On a vertical ball-screw axis, one plate has to hold down the screw's bearings and carry the motor beside it. Origin: the screw's axis, on top of the bearing block; x right, y rearward.

The bearings' outer rings, 22 mm across, stand 0.02 to 0.07 mm above the block. A 14 mm lock nut turns inside them. Peak thrust is 537 N. The block has M4 threads at x ±20, y −9 and 12. Its own M5 screws, with 8.5 mm heads, are at x −58, −32 and 18, y 24, and must stay reachable.

The motor, 0.7 kg, hangs below at y 60: spigot 30 mm, four plain holes for M4 on a 46 mm circle. Its screws come from below, into a tapped plate, 46 mm square, that lies on top of this one. Its belt needs 1.5 mm of adjustment each way. A hood surrounds all this, inside x −82.5 to 30.5 and y −31 to 97; the plate should close it under the belt. Food area, 150 a year.

Everything here is a flat outline with holes, so I cut it by laser from 4 mm 304, then tumble and passivate it. Stainless suits the food area and needs no coat, which would spoil the clamping face.

An 18 mm hole lies over the screw. It lets the lock nut turn, yet covers the outer 2 mm of the bearing rings all round. As these stand slightly proud, four M4 screws clamp them firmly. At peak thrust they share 537 N; the front two, nearer the screw's axis, take about 153 N each.

The spigot's opening and the motor's four holes are slots, 3 mm longer than wide, along the line between motor and screw. That gives 1.5 mm either way for the belt.

The outline, 111 by 122 mm, fills the hood with gaps of 1 mm at the sides and 3 mm front and rear. Three 9.5 mm holes let the block's screws and their heads pass, so the whole drive can be lifted off assembled.

The model, in CadQuery:

```python
"""Z motor plate. Clamps the bearing pair and closes the hood under the belt; the motor hangs in slots that set the belt's tension.

The origin is on top of the bearing block, 26 mm left of the screw's axis."""

import math
import cadquery as cq

CLEARANCE = {3: 3.4, 4: 4.5, 5: 5.5, 6: 6.6, 8: 9}
COUNTERBORE = {3: 6.5, 4: 8, 5: 9.5, 6: 11}
THIN = 1

Z_MOTOR_SPIGOT = 30
Z_MOTOR_CIRCLE = 46
Z_BEARING_OUTSIDE = 22
HOOD_W = 115
HOOD_Y = (330, 460)
Z_BASE_W = HOOD_W - 2 * THIN
Z_BASE_Y = (380, 392)
Z_SCREW_X = 26
Z_SCREW_Y = 362
Z_PLATE_T = 4
BELT_CENTRES = 60


def span(width, middle=0):
    return middle - width / 2, middle + width / 2


def grid(xs, ys):
    return [(x, y) for x in xs for y in ys]


def motor_holes(circle, x, y):
    side = circle * math.cos(math.radians(45))
    return grid(span(side, x), span(side, y))


Z_HEAD_SCREWS = grid((-32, -6, 44), [sum(Z_BASE_Y) / 2 - Z_SCREW_Y])
Z_PLATE_SCREWS = grid(span(40, Z_SCREW_X), (-9, 12))

motor_plate = (
    cq.Workplane("XY")
    .moveTo(0, sum(HOOD_Y) / 2 - Z_SCREW_Y)
    .rect(Z_BASE_W - 2, HOOD_Y[1] - HOOD_Y[0] - 8)
    .extrude(Z_PLATE_T)
    .edges("|Z")
    .fillet(4)
)

# bearing
motor_plate = (
    motor_plate.pushPoints([(Z_SCREW_X, 0)])
    .circle(Z_BEARING_OUTSIDE / 2 - 2)
    .cutBlind(Z_PLATE_T)
)

# motor slots
motor_plate = (
    motor_plate.pushPoints([(Z_SCREW_X, BELT_CENTRES)])
    .slot2D(3 + Z_MOTOR_SPIGOT + 0.4, Z_MOTOR_SPIGOT + 0.4, 90)
    .cutBlind(Z_PLATE_T)
    .pushPoints(motor_holes(Z_MOTOR_CIRCLE, Z_SCREW_X, BELT_CENTRES))
    .slot2D(3 + CLEARANCE[4], CLEARANCE[4], 90)
    .cutBlind(Z_PLATE_T)
)

# screws
motor_plate = (
    motor_plate.pushPoints(Z_PLATE_SCREWS)
    .circle(CLEARANCE[4] / 2)
    .cutBlind(Z_PLATE_T)
    .pushPoints(Z_HEAD_SCREWS)
    .circle(COUNTERBORE[5] / 2)  # their heads pass through
    .cutBlind(Z_PLATE_T)
)

result = motor_plate
```
